Inside a robot's upper arm, a 400 W motor drives the elbow by belt. Your part holds the motor and lets it slide to tension that belt. Origin: motor axis, on the motor's flange face; x points away from the driven pulley, z outward along the shaft.

The motor lies behind z = 0: 1.7 kg, spigot Ø50 × 3, four M4 clearance holes on Ø70 at 4°, 94°, 184° and 274°, flange 7 thick, screws put in from behind. The arm offers three posts with faces at z = 0 and M4 threads at (−31, −45), (−66, −21) and (−62, 21). At the plate's height the arm's wall is 45 away toward +y.

The belt passes over some of the posts, its near edge at z = 10.8. It needs ±1.5 mm of travel along x. Peak motor torque is 2.7 N m on a 17.5 mm pitch radius. Dry; 1,500 a year.

The belt's pull is 2.7 / 0.0175 = 154 N at peak, and all three posts lie on the pulley's side of the motor, so the plate carries the motor overhung. A flat steel plate does this; laser cutting gives its odd outline without a tool.

It is 5 mm thick. That gives the motor's M4 screws 1.25 diameters of thread, and leaves 5.8 mm below the belt for washers and low screw heads.

The outline is a six-sided shape with R6 corners that goes round the motor's four threads and the three posts, and stops at y = 42, short of the arm's wall.

A Ø50.3 hole centres the motor's spigot. Three slots, 4.7 wide with 3 mm between end centres, all lie along x, so the motor moves straight along the belt's pull. The threads are tapped in a jig, then the plate is tumbled and zinc plated.

The part in FreeCAD (millimetres):

```python
"""J3 motor plate."""

import FreeCAD as App
import Part
from FreeCAD import Vector
import math

Z = Vector(0, 0, 1)


def polar(radius, degrees):
    return radius * math.cos(math.radians(degrees)), radius * math.sin(math.radians(degrees))


CLEAR = {2.5: 3, 3: 3.4, 4: 4.5, 5: 5.5, 6: 6.6, 8: 9}

# AC servo motor of J3
MOTOR_SPIGOT = 50
MOTOR_PCD = 70
MOTOR_SCREWS = 4
MOTOR_M = 4

THICK_PLATE = 5
SLOT_TRAVEL = 3
J3_MOTOR_TURN = -41  # brings the motor's four holes from 45° and so on to 4°, 94°, 184° and 274°
J3_PLATE_SLOTS = [(-31, -45), (-66, -21), (-62, 21)]
J3_PLATE = [(-26, -56), (-78, -27), (-73, 29), (-2, 42), (45, 2), (8, -41)]
J3_PLATE_M = 4


def outline(corners, thickness, radius):
    """A plate from (x, y), with round corners."""
    points = [Vector(x, y, 0) for x, y in corners]
    body = Part.Face(Part.makePolygon(points + points[:1])).extrude(Z * thickness)
    upright = [e for e in body.Edges if e.BoundBox.ZLength > thickness / 2]
    return body.makeFillet(radius, upright)


def slot(x, y, width, height):
    """A slot along x, with its centre at (x, y)."""
    r, half = width / 2, SLOT_TRAVEL / 2
    a, b = Vector(x - half, y - r, 0), Vector(x + half, y - r, 0)
    c, d = Vector(x + half, y + r, 0), Vector(x - half, y + r, 0)
    wire = Part.Wire([
        Part.LineSegment(a, b).toShape(),
        Part.Arc(b, Vector(x + half + r, y, 0), c).toShape(),
        Part.LineSegment(c, d).toShape(),
        Part.Arc(d, Vector(x - half - r, y, 0), a).toShape(),
    ])
    return Part.Face(wire).extrude(Z * height)


thickness = THICK_PLATE
plate = outline(J3_PLATE, thickness, 6)

tools = [Part.makeCylinder((MOTOR_SPIGOT + 0.3) / 2, thickness)]
tools += [slot(x, y, CLEAR[J3_PLATE_M] + 0.2, thickness) for x, y in J3_PLATE_SLOTS]

# Tapped holes for the motor's screws
for k in range(MOTOR_SCREWS):
    x, y = polar(MOTOR_PCD / 2, 45 + J3_MOTOR_TURN + 360 * k / MOTOR_SCREWS)
    tools.append(Part.makeCylinder(MOTOR_M / 2, thickness, Vector(x, y, 0)))

result = plate.cut(tools)
Part.show(result)
```
